- Closes the back of a toy's battery bay. Opened by hand without tools, but never by one push; swings outward by about 90°.
- Measure from the hinge axis, which runs across the opening. Jambs stand 11.3 mm each side of the middle.
- Hinge notches in the jambs are 1.8 wide and end 12.8 from the middle. A flat frame closes them 1 mm above the axis.
- Catch slots in the jambs reach 12.5 from the middle; their outer faces lie 0.5 outside the axis, from 1.6 to 14 below it.
- The bay floor is 13.3 below the axis, its underside 14. It ends 0.5 inside the axis, and is cut back a further 2.8 beyond 8.3 from the middle.
- The cell, 20 wide, ends 3.3 inside the axis and must be held there. Its sponge and a tail-first crash push with about 4 N.
- Room below the bay: 13 mm to the floor.
- 200,000 a year.

The catch must flex every time the pack is changed, so I mould the door in acetal, in one piece with its springs and 1.5 mm pegs.

One latch would open with one push. I use two arms, one at each side, with barbs that stand out 0.9 mm. Their outward faces are square, so the cell can't wedge them open; their inner faces slope, so the door snaps shut. The arms end 2 mm below the bay, where finger and thumb pinch them together.

Each arm is 1.5 mm thick, 3.5 mm wide and free for 14.5 mm. With acetal at 2.7 GPa, moving the barb by 0.9 mm takes about 4 N at the end and strains the root by 1.6%, which acetal bears repeatedly. A 1.3 mm slit gives the arm room.

The panel between them is 1 mm thick. Two ribs behind it reach 3.3 mm inward and stop the cell.

The model, in build123d:

```python
"""Battery door. Hangs from two pegs on its y axis. Its square barbs leave the jambs only when the ends of both spring arms, under the belly, are pinched."""

from build123d import *

WALL = 0.7  # thickness of the bay's floor
BELLY_Z = 13.5
BAY_Z = BELLY_Z + WALL
CELL_L = 42
DOOR_X = 24.3
DOOR_Z = 27.5
DOOR_T = 1
DOORWAY = 11.3
DOOR_PLAY = 0.2
PEG_D = 1.5
PEG_L = 1.5
LATCH_T, LATCH_SLIT, LATCH_ROOT, LATCH_TIP = 1.5, 1.3, 1.5, 16
LATCH_BARB = 0.9
LATCH_Z = (11, 13)
LATCH_DEPTH = 3
DOOR_EDGE = DOORWAY - DOOR_PLAY - LATCH_T - LATCH_SLIT
DOOR_SLOT_Z, DOOR_SLOT = 11.4, (14, 1.1)


def polygon(points, plane=Plane.XY):
    with BuildSketch(plane) as sketch:
        with BuildLine():
            Polyline(*points, close=True)
        make_face()
    return sketch.sketch


half, height, face = DOORWAY - DOOR_PLAY, DOOR_Z - BELLY_Z, DOOR_T / 2
back, crest = face - 0.1, half + LATCH_BARB
barb = polygon([(-1.45, half - 0.2), (-1.45, half), (0, crest), (back, crest), (back, half - 0.2)], Plane.XY.offset(-LATCH_Z[1]))
hanging = (Align.MAX, Align.MAX, Align.MAX)
with BuildPart() as door:
    with BuildSketch(Plane.YZ):
        Rectangle(2 * DOOR_EDGE, height, align=(Align.CENTER, Align.MAX))
        with Locations((0, -DOOR_SLOT_Z)):
            SlotOverall(*DOOR_SLOT, mode=Mode.SUBTRACT)
    extrude(amount=face, both=True)
    Cylinder(PEG_D / 2, 2 * (half + PEG_L), rotation=(90, 0, 0))
    chamfer(door.edges().filter_by(GeomType.CIRCLE).filter_by(lambda e: abs(e.center().Y) > half + 1), 0.25)
    with Locations((face, half, 0)):  # spring arm and its root
        Box(face + LATCH_DEPTH, LATCH_T, LATCH_TIP, align=hanging)
        Box(face + LATCH_DEPTH, half - DOOR_EDGE, LATCH_ROOT, align=hanging)
    extrude(barb, LATCH_Z[1] - LATCH_Z[0], dir=(0, 0, 1))
    with Locations((0, DOOR_EDGE, 0)):  # a rib that carries the arm and presses on the battery
        Box(DOOR_X - CELL_L / 2, DOOR_T, DOOR_Z - BAY_Z - 0.8, align=hanging)
    split(bisect_by=Plane.XZ, keep=Keep.BOTTOM)
    mirror(about=Plane.XZ)

result = door.part
```
